A 9 mm cable bundle runs along the roll axis of a robot's forearm, through a hollow drive shaft with a 22 mm bore that spins at up to 2,250 rpm. Something must keep the two apart. It turns with the forearm, up to 210° each way, while the cables twist inside it.

Measure from the bottom of the bore in the plastic bush that holds it at the front. This bore is 19.91 mm wide and 28 mm deep. At the rear, a fixed cover's inner face lies 269.2 mm from that datum. A V-ring for a 20 mm shaft sits on the rear end and seals against this cover. The only loads are its own weight and the cables. Make 500 a year.

The V-ring and the bush both ask for 20 mm outside, and the press fit in the bush is then 0.09 mm. Inside the 22 mm shaft this leaves 1 mm all round.

Drawn stainless tube of 20 by 1.5 mm comes with a smooth bore and outside, so only its ends are faced and chamfered. The 17 mm bore lets the 9 mm bundle lie loose and twist.

At 268 mm long it stops 1.2 mm short of the cover. It stands out 240 mm from the bush without a rear support. Its own weight, 0.0068 N/mm, bends it by 0.0068 × 240⁴ / (8 × 193,000 × 3,750) = 0.004 mm, so it stays clear of the spinning shaft. The 0.5 mm chamfers take the sharp edge off where the cables enter and leave.

CAD program (CadQuery, mm):

```python
"""Axis 4 guard tube."""

import cadquery as cq

GUARD_4 = (20, 17, 268, 0.5)  # outside diameter, bore, length, chamfer

outside, bore, length, chamfer = GUARD_4

tube = (
    cq.Workplane("XY")
    .circle(outside / 2)
    .circle(bore / 2)
    .extrude(length)
    .faces("|Z")
    .edges()
    .chamfer(chamfer)
)

result = tube
```
